Fixed to a steel face plate, this block carries a dryer's door, 35 N down and 21 N sideways, and passes gas at 1.4 bar to the door's seal; 200 a year are wiped with peroxide. The datum is the hinge axis, 10.5 mm before the plate and 9.5 mm behind the door's front, at the block's mid-height: two M6 screws in 8.9 mm sleeves, with 10.8 mm flanges resting 12 mm from the plate, lie 13 mm left and 16.7 mm up and down, and a 5.9 mm gas spigot with a 1.5 mm O-ring enters 5 mm deep from behind. From above comes the hinge pin, M6 × 1 for 18 mm, then a hollow 4.5 mm tail to 40.5 mm, whose slotted end must stay reachable to set the door's height; the door's notch begins 24 mm left and 29.5 mm up, and sweeps within 24.9 mm of the axis.

One hole does three jobs here: it holds the pin, leads the gas and lets a screwdriver in. It runs right through the 52 mm block on the hinge axis, drilled 5 mm wide and tapped M6 for 22 mm from each end. The pin screws in from above and a plug closes the bottom, both with PTFE tape, since bare threads would leak the gas. With the plug out, the pin's slot is 11.5 mm up the hole.

Gas enters from behind at mid-height, where the thin tail leaves (5 − 4.5) / 2 = 0.25 mm all round, and flows to the tail's open end. That ring is only 3.7 mm², but it has no more to do than fill a closed seal. The spigot's O-ring sits in an 8.2 mm recess, which squeezes it by 23 %.

I mill the block from polypropylene, which stands peroxide. The door's 35 N on 18 mm of thread is only 35 / (π × 6 × 18 / 2) = 0.21 MPa. The screw sleeves stand in 9 mm holes with 11 mm counterbores, 4.6 mm from the pin hole.

The front edges are chamfered by 1 mm, but for the right one, which is rounded. The chamfer keeps the left one 24.1 mm from the axis, 0.8 mm inside the door's sweep.

The part in build123d (millimetres):

```python
"""Lower hinge block. The origin is in the middle of its front face, 6.5 left of the hinge axis and 9.5 before it; x runs right, y up and z forward. The pin hole is drawn at its thread's outside diameter.
Gas enters from behind, beside the pin's tail; with the dryer's outer shroud off and the plug out, an offset screwdriver reaches the pin's slot 11.5 up the hole."""

from build123d import *

DOOR_T = 19
DOOR_RIGHT = 165
DOOR_NOSE = 8
DOOR_EDGE = 1
BLOCK_W = 32
BLOCK_H = 52
BLOCK_CORNER = 14
BLOCK_U = DOOR_RIGHT - BLOCK_W / 2
HINGE_U, HINGE_DEPTH = DOOR_RIGHT - DOOR_T / 2, DOOR_T / 2
HINGE_SCREW_U, HINGE_SCREW_PITCH, HINGE_SCREW_SEAT, HINGE_SCREW_SINK = 142.5, 33.4, 11, 6.5
HINGE_SLEEVE_D, HINGE_SLEEVE_FLANGE = 9, 1.5
PIN_D = 6
SEAL_SPIGOT = (6, 5)
SPIGOT_RING_SEAT = (8.2, 2)
GAS_WAY = 3
FACE_DEPTH = 20


def outline(*points):
    """A closed outline; a third number is the radius of that corner."""
    with BuildSketch() as sketch:
        Polygon(*[p[:2] for p in points], align=None)
        for x, y, radius in (p for p in points if len(p) == 3):
            fillet(sketch.vertices().sort_by_distance((x, y, 0))[0], radius)
    return sketch.sketch


def drill(at, way, d, depth, pointed=False):
    add(Solid.make_cylinder(d / 2, depth, Plane(at, z_dir=way)), mode=Mode.SUBTRACT)
    if pointed:
        add(Solid.make_cone(d / 2, 0, 0.3 * d, Plane(at, z_dir=way).offset(depth)), mode=Mode.SUBTRACT)


PLUS_Y = (0, 1, 0)
UP = (0, 0, 1)
DOWN = (0, 0, -1)


def top_face(part):
    return part.faces().sort_by(Axis.Z)[-1]


def hinge_block(end):
    """end is 1 for the upper block, -1 for the lower."""
    w, h = BLOCK_W / 2, end * BLOCK_H / 2
    with BuildPart() as part:
        extrude(outline((-w, -h, 4), (w, -h), (w, h, BLOCK_CORNER), (-w, h, 2)), FACE_DEPTH, dir=DOWN)
        chamfer(top_face(part).edges(), DOOR_EDGE)
        extrude(Plane.XZ * outline((-w - 1, 0), (-w - 1, -FACE_DEPTH), (w, -FACE_DEPTH), (w, 0, DOOR_NOSE)), BLOCK_H, both=True, mode=Mode.INTERSECT)
        with Locations((HINGE_SCREW_U - BLOCK_U, 0)), GridLocations(0, HINGE_SCREW_PITCH, 1, 2):
            CounterBoreHole(HINGE_SLEEVE_D / 2, HINGE_SCREW_SEAT / 2, HINGE_SCREW_SINK + HINGE_SLEEVE_FLANGE)
    return part.part


with BuildPart() as part:
    add(hinge_block(-1))
    drill((HINGE_U - BLOCK_U, -BLOCK_H / 2, -HINGE_DEPTH), PLUS_Y, PIN_D, BLOCK_H)
    for d, depth in (SPIGOT_RING_SEAT, (SEAL_SPIGOT[0], SEAL_SPIGOT[1] + 0.5), (GAS_WAY, FACE_DEPTH - HINGE_DEPTH)):
        drill((HINGE_U - BLOCK_U, 0, -FACE_DEPTH), UP, d, depth)

result = part.part
```
